This is the hard outer part of a robot finger, beyond its middle joint. From the joint's axis, z runs to the fingertip and y to the palm. A metal tang, 5 mm wide, carries the part: it reaches z 15 and narrows from y -6 to 2.6 near the joint to y -3 to 2.5 at its end. A rubber fingertip is bonded over the palm side and the end; it needs 1 mm at the flanks, 2 mm under the pad and 5 mm at the end, and finishes at z 45. The pad takes 10 N at z 36. The joint bends 88°, and the lugs of the segment before it need a clear radius of 4 mm round the axis. Neighbouring fingers allow 15 mm of width. Two fingers of each hand use it, so 2,000 a year are needed, for dry rooms.

The load is small: 10 N × 21 mm gives 210 N mm at the tang's end. Shape matters more than strength, so the piece is moulded in PC-ABS, in a mould parted down the middle with one core for the tang.

The socket fits round the tang with about 0.1 mm a side for adhesive, and widens toward the joint so that the core draws. It runs on to z 26, past the tang, which keeps the plastic up to there from becoming a solid lump that sinks.

The back is the finger's visible skin. On the palm side and beyond about z 27 the surface steps in, leaving a slim stub that ends at z 39.3. The rubber fills the step and ends flush with the skin, so its edge is protected from peeling.

Solid from z 26 to its end, the stub would be a lump 13 mm long and about 8.5 by 7 mm at its root, against less than 4 mm in the walls round the socket. It would sink, and could mark the visible skin beside the step. So the stub has a pocket in each flank, under the rubber, from z 28 to 34. The pockets leave a 2 mm web in the middle and about 1.5 mm toward the back and the palm, and draw with the mould's two halves. The end beyond them is about 4 mm thick, much like the walls round the socket. At z 28 the pad's load, 10 N × 8 mm, puts about 5 MPa in the web alone, a tenth of what PC-ABS bears.

At the root the plastic is cut to a radius of 4.1 mm round the joint, and the back edge is rounded, so the finger can bend fully.

The part in CadQuery (millimetres):

```python
"""Medium segment."""

import math
import cadquery as cq

EAR_HALF = 2.5
LUG_R = 2.6
TANG_ROOT, TANG_END, TANG_BACK, TANG_SLOPE = 3, 15, -6, 0.27
OUTER_LENGTHS, OUTER_FIXED = {"long": 48.8, "medium": 45, "short": 37}, 6
OUTER_ROWS = [(-2, 6.4, -10, 4.4, 2.6, 3, -1), (6, 6.4, -8.7, 5.2, 2.5, 3, -0.5), (13, 6.1, -7.1, 5.6, 2.5, 2.8, 0),
              (22, 5.7, -5, 5.6, 2.5, 2.6, 0.8), (30, 5.5, -3, 7.4, 2.5, 2.4, 2.4), (38, 5.3, -0.7, 9.2, 2.5, 2.4, 4.2),
              (44, 4.9, 1.2, 9.5, 2.5, 2.4, 5.3)]
STUB_ROWS = [(-3, 5.4, -9, 3.6, 2.6, 3, -1), (6, 5.4, -7.7, 4.2, 2.5, 3, -0.5), (13, 5.1, -6.1, 4.4, 2.5, 3, 0),
             (22, 4.7, -4, 4.5, 2.5, 2.8, 0.6), (30, 4.1, -1.4, 5.4, 2.5, 2.5, 2), (36, 3.3, 1.6, 6, 2.5, 2.5, 3.8),
             (40, 2.8, 2.8, 6.4, 2.5, 2.5, 4.6)]
STUB_END, NAIL_LINE, HOLLOW_END, HEEL_R = 42.5, 29.4, 28, 2.8
STUB_WEB, STUB_POCKET = 2, [(1.3, 28.5, 0.5), (3.4, 28.5, 0.5), (4, 33.4, 0.5)]  # the pocket's corners (y, z, r) at the web


def belt(circles):
    """The wire of a belt laid anticlockwise round circles (u, v, r); r < 0 is a hollow, r = 0 a corner."""
    runs = []
    for (u0, v0, r0), (u1, v1, r1) in zip(circles, circles[1:] + circles[:1]):
        way = math.atan2(v1 - v0, u1 - u0) - math.asin((r1 - r0) / math.hypot(u1 - u0, v1 - v0))
        out = cq.Vector(math.sin(way), -math.cos(way), 0)
        runs.append((cq.Vector(u0, v0, 0) + out * r0, cq.Vector(u1, v1, 0) + out * r1, cq.Vector(math.cos(way), math.sin(way), 0)))
    edges = []
    for (a, b, way), (c, _, _) in zip(runs, runs[1:] + runs[:1]):
        edges.append(cq.Edge.makeLine(a, b))
        if (c - b).Length > 1e-6:
            edges.append(cq.Edge.makeTangentArc(b, way, c))
    return cq.Wire.assembleEdges(edges)


def outline(corners):
    """A polygon (u, v, r) with each corner rounded to its r, or to what its sides leave room for."""
    if sum(a[0] * b[1] - a[1] * b[0] for a, b in zip(corners, corners[1:] + corners[:1])) < 0:
        corners = corners[::-1]
    circles = []
    for before, (u, v, r), after in zip(corners[-1:] + corners[:-1], corners, corners[1:] + corners[:1]):
        a, b = cq.Vector(u - before[0], v - before[1], 0), cq.Vector(after[0] - u, after[1] - v, 0)
        half = math.tan(math.atan2(a.cross(b).z, a.dot(b)) / 2)
        back = min(r * abs(half), a.Length * (0.49 if before[2] else 0.98), b.Length * (0.49 if after[2] else 0.98))
        a = a.normalized()
        circles.append((u - a.x * back - a.y * back / half, v - a.y * back + a.x * back / half, back / half))
    return belt(circles)


def across(axis, at):
    """The place of a sketch across an axis; its (u, v) are (y, z) or (x, y)."""
    name, origin = {"X": ("YZ", (at, 0, 0)), "Z": ("XY", (0, 0, at))}[axis]
    return cq.Location(cq.Plane.named(name, origin))


def prism(wire, start, way):
    """A sketch across X at start, extruded along the vector way."""
    face = cq.Face.makeFromWires(wire.moved(across("X", start)))
    return cq.Workplane(obj=cq.Solid.extrudeLinear(face, cq.Vector(*way)))


def taper(axis, *sections):
    """A ruled solid through (place on the axis, sketch) pairs."""
    return cq.Solid.makeLoft([wire.moved(across(axis, at)) for at, wire in sections], True)


def section(row, count):
    """A smooth closed outline across Z."""
    z, half, back, front, n_back, n_front, mid = row
    fine = []
    for k in range(721):
        c, s = math.cos(math.radians(k / 2 - 55)), math.sin(math.radians(k / 2 - 55))
        deep, n = (front - mid, n_front) if s > 0 else (mid - back, n_back)
        reach = (abs(c) ** n + abs(s) ** n) ** (-1 / n)
        fine.append((half * reach * c, mid + deep * reach * s))
    run = [0]
    for a, b in zip(fine, fine[1:]):
        run.append(run[-1] + math.dist(a, b))
    points, i = [], 0
    for k in range(count):
        while run[i + 1] <= run[-1] * k / count:
            i += 1
        t = (run[-1] * k / count - run[i]) / (run[i + 1] - run[i])
        points.append(cq.Vector(*(a + (b - a) * t for a, b in zip(fine[i], fine[i + 1])), z))
    return cq.Wire.assembleEdges([cq.Edge.makeSpline(points, periodic=True, parameters=list(range(count + 1)))])


def even(rows, count):
    """Rows at even steps, on curves that pass through the given ones without overshoot."""
    steps = [math.hypot(b[0] - a[0], max(abs(v - u) for u, v in zip(a[1:4], b[1:4]))) for a, b in zip(rows, rows[1:])]
    rates = [[(v - u) / h for u, v in zip(a, b)] for a, b, h in zip(rows, rows[1:], steps)]
    slopes = [rates[0], *([2 * p * q / (p + q) if p * q > 0 else 0 for p, q in zip(a, b)] for a, b in zip(rates, rates[1:])), rates[-1]]
    out = []
    for i in range(count):
        s, k = i * sum(steps) / (count - 1), 0
        while k < len(steps) - 1 and s > steps[k]:
            s, k = s - steps[k], k + 1
        t, h = s / steps[k], steps[k]
        out.append([(1 + 2 * t) * (1 - t) ** 2 * a + t * (1 - t) ** 2 * h * p + t * t * (3 - 2 * t) * b + t * t * (t - 1) * h * q
                    for a, b, p, q in zip(rows[k], rows[k + 1], slopes[k], slopes[k + 1])])
    return out


def domed(rows, top):
    """The rows, closed by a dome that ends at top."""
    z, half, back, front, n_back, n_front, mid = rows[-1]
    return rows + [(z + (top - z) * rise, half * f, mid + (back - mid) * f, mid + (front - mid) * f, n_back, n_front, mid)
                   for rise, f in ((0.4, 0.91), (0.7, 0.73), (0.9, 0.48), (1, 0.16))]


def skin(rows, sections=12, points=24):
    return cq.Solid.makeLoft([section(row, points) for row in even(rows, sections)])


def tang_back(z):
    return TANG_BACK + TANG_SLOPE * (z - TANG_ROOT)


def duct(rows):
    """A drafted channel along Z through rows (z, half width, back, front, corner radius)."""
    return taper("Z", *[(z, outline([(-x, back, r), (x, back, r), (x, front, r), (-x, front, r)])) for z, x, back, front, r in rows])


def shortened(z, size):
    """Where a height of the long outer segment lies on one of another size."""
    return z if z <= OUTER_FIXED else OUTER_FIXED + (z - OUTER_FIXED) * (OUTER_LENGTHS[size] - OUTER_FIXED) / (OUTER_LENGTHS["long"] - OUTER_FIXED)


def outer_rows(size, rows=OUTER_ROWS, top=OUTER_LENGTHS["long"]):
    return [(shortened(z, size), *rest) for z, *rest in domed(rows, top)]


def stub(size):
    return skin(outer_rows(size, STUB_ROWS, STUB_END), 26)


def tip_zone(size):
    """Where the rubber lies: all round the tip, and down the palm side. Its steps have draft to both sides."""
    nail = shortened(NAIL_LINE, size)
    side = outline([(14, 5.4, 0), (3, 5.4, 1.5), (0.6, 9.5, 3), (2.4, nail - 2.4, 4), (-12, nail + 3, 0), (-12, 60, 0), (14, 60, 0)])
    return prism(side, 0, (10, 0, -0.15)).union(prism(side, 0, (-10, 0, -0.15)))


def tang_room(size):
    end = shortened(HOLLOW_END, size)
    return duct([(z, EAR_HALF + 0.08 + 0.009 * (TANG_END - z), tang_back(z) - 0.08, LUG_R + 0.16 - 0.009 * z, 0.3) for z in (-4, end)])


def outer_heel():
    """What is cut from the root of an outer segment, to clear the first segment's lugs. It rounds the edge of the back."""
    side = belt([(-14, -6, 0), (12, -6, 0), (12, 4.6, 0), (0, 0, 4.1), (-5.6, 1.6, -1.4), (-6.7, 3.3, -HEEL_R), (-14, 16, 0)])
    return prism(side, -10, (20, 0, 0))


def stub_pockets():
    """A pocket in each flank of the stub, under the rubber, so that it doesn't sink. They widen outward, to draw with the mould's halves."""
    mouth = [(y, z, r + 0.07) for y, z, r in STUB_POCKET]
    return [taper("X", (s * STUB_WEB / 2, belt(STUB_POCKET)), (s * 5, belt(mouth))) for s in (-1, 1)]


size = "medium"

part = (
    cq.Workplane(obj=skin(outer_rows(size), 36))
    .cut(tip_zone(size).cut(stub(size)))
    .cut(outer_heel())
    .cut(tang_room(size))
)
for pocket in stub_pockets():
    part = part.cut(pocket)

result = part
```
